Between a toy robot's upper arm and forearm sits a block that lets the forearm bend and also twist. Heights are in mm above the elbow axis, side distances from the arm's centre line.

- Upper arm, two shells closed round the block: end face at 11.4, wall 2.2 thick, bore 13.2. A rib with the same bore lies at 19.6 to 20.9, and a screw boss begins at 26.8. Twist is endless.
- Forearm, two shells closed from the sides: a round room of 23 across and 7.7 to each side. From each side comes a 5.8 pivot, with a shoulder at 6.4 on one side and 7.5 on the other.
- Each shell has a stop lug, radius 6.4 to 8.6, 90° long, reaching in to 2.0. Bend: 0 to 90°, stopped by the block.
- Both motions hold by friction.
- Load: 70 N sideways at the palm, 76 below the axis.
- 200,000 a year, one shape for both arms.

Two crossing joints have to share one small piece, so I make it a drum for the bend with an upright stem for the twist. It is moulded in ABS, and the mould opens along the elbow axis, which forms both drum faces directly.

The drum is 22 mm across and 15 mm wide. A ring groove in each face takes the forearm's lug, and 2 mm walls across the groove stop it at 0 and 90°. The hubs end at 6.35 mm. On the side where the shoulder stands at 7.5 mm this leaves 1.15 mm, in which a 1.5 mm rubber ring is squeezed for friction.

The stem is 13 mm thick and runs in both bores. Its flange squeezes a second ring against the upper arm's wall. Slots core the stem out against sink marks. They cost strength: 70 N × 88.5 mm = 6.2 N m on about 132 mm³ is 47 MPa, near ABS's yield, so this section must be tested.

The part in FreeCAD (millimetres):

```python
"""Elbow block."""

import math
import FreeCAD as App
import Part
from FreeCAD import Vector

WALL, DRAFT, PIN_DRAFT = 2.2, 1.2, 0.6
OUT = Vector(1, 0, 0)
IN = Vector(-1, 0, 0)
UPPER_ARM_L = 58
ELBOW_RANGE = (0, 90)
UPPER_ARM = [(-46.6, 16, 15, 2.8), (-37, 17.8, 18, 2.7), (-20, 20.8, 20.8, 2.6), (-7, 22, 21.8, 2.5), (22, 22, 21.8, 2.3)]
ELBOW_R = 11
BLOCK_X = 7.5
STEM_D = 10
STEM_FLANGE_D = 15.5
RING_GAP = 1.15
TWIST_STEM_D, TWIST_COLLAR_R = 13, 7.3  # the elbow block's stem and the collar under the arm's end
TWIST_SLOTS = [(-3.4, -1.6), (1.6, 3.4)]
ELBOW_POST_D = 5.8
ELBOW_HUB_X = BLOCK_X - RING_GAP
ELBOW_LUG_R, ELBOW_LUG_ANGLE, ELBOW_STOP_T = (6.4, 8.6), 90, 2


def tan(degrees):
    return math.tan(math.radians(degrees))


def oblong(way, h, u0, u1, z0, z1, radius=0):
    """A closed rectangular wire at h along the way, each corner rounded by the radius."""
    points = [way * h + Vector(0, u, z) for u, z in ((u0, z0), (u1, z0), (u1, z1), (u0, z1))]
    if not radius:
        return Part.makePolygon(points + points[:1])
    stops = []
    for a, b, c in zip(points[-1:] + points, points, points[1:] + points[:1]):
        back, on = (a - b).normalize(), (c - b).normalize()
        rise = radius * (1 - math.sqrt(0.5))
        stops.append((b + back * radius, b + (back + on) * rise, b + on * radius))
    edges = []
    for stop, after in zip(stops, stops[1:] + stops[:1]):
        edges.append(Part.Arc(*stop).toShape())
        edges.append(Part.LineSegment(stop[-1], after[0]).toShape())
    return Part.Wire(edges)


def prism(way, u0, u1, z0, z1, low, high, radius=0, draft=DRAFT, true_at=None):
    """A drafted extrusion from h = low to high. It narrows along the pull; with a negative draft it widens."""
    ends = []
    for h in (low, high):
        by = -(h - (low if true_at is None else true_at)) * tan(draft)
        ends.append(oblong(way, h, u0 - by, u1 + by, z0 - by, z1 + by, radius + by if radius else 0))
    return Part.makeLoft(ends, True, True)


def spun(profile, along, across):
    """The profile (radius, height) turned about an axis through the origin."""
    across = Vector(across).normalize()
    points = [across * r + along * h for r, h in profile]
    solid = Part.Face(Part.makePolygon(points + points[:1])).revolve(Vector(0, 0, 0), along, 360)
    if solid.Volume < 0:
        solid.reverse()
    return solid


def stem(d, slots, low, wall_top, top):
    """The pin and flange on which a block or hand turns; a friction ring lies between the flange and the wall at wall_top."""
    pin, flange, under = d / 2, (d + STEM_FLANGE_D - STEM_D) / 2, wall_top + RING_GAP
    # the seam runs through a slot
    body = spun([(0, low), (pin, low + 0.1), (pin, under), (flange, under + 0.1), (flange, under + 1.7), (pin, under + 1.9), (pin, top - 0.6), (pin - 0.4, top - 0.2), (0, top)],
                Vector(0, 0, 1), Vector(3, 1, 0))
    return body.cut([prism(way, u0, u1, low + 1.8, top - 1.6, 1, flange + 1, radius=0.8, draft=-DRAFT) for u0, u1 in slots for way in (OUT, IN)])


arm_end, hub, rim = UPPER_ARM_L + UPPER_ARM[0][0], ELBOW_POST_D / 2 + 2.3, ELBOW_R - 2
clear = ELBOW_LUG_ANGLE / 2 + math.degrees(math.asin((ELBOW_STOP_T / 2 + 0.08) / ELBOW_LUG_R[0]))

halves = [spun([(0, 0), (ELBOW_R, 0), (ELBOW_R - 0.1, BLOCK_X), (hub + 1, BLOCK_X), (hub + 1, ELBOW_HUB_X), (0, ELBOW_HUB_X)], way, Vector(0, 0, -1)) for way in (OUT, IN)]
block = halves[0].fuse(halves[1]).removeSplitter()
collar = spun([(0, rim), (TWIST_COLLAR_R, rim + 0.1), (TWIST_COLLAR_R, arm_end - 0.15), (0, arm_end)], Vector(0, 0, 1), OUT)
block = block.fuse(collar).removeSplitter()
block = block.fuse(stem(TWIST_STEM_D, TWIST_SLOTS, rim + 0.5, arm_end + WALL, 22)).removeSplitter()

for way in (OUT, IN):
    stops = [prism(way, -ELBOW_STOP_T / 2, ELBOW_STOP_T / 2, -12, -3, 0.5, 9, draft=PIN_DRAFT, true_at=2).rotated(Vector(0, 0, 0), Vector(1, 0, 0), angle)
             for angle in (ELBOW_RANGE[0] - clear, ELBOW_RANGE[1] + clear)]
    groove = spun([(hub + 0.1, 1.1), (rim - 0.1, 1.1), (rim, 8), (hub, 8)], way, Vector(0, 0.6, 0.8))
    block = block.cut(groove.cut(stops))
    radius = (ELBOW_POST_D + 0.4) / 2
    block = block.cut(Part.makeCone(radius, radius + 8 * tan(PIN_DRAFT), 8, Vector(0, 0, 0), way))

result = block.removeSplitter()
Part.show(result)
```
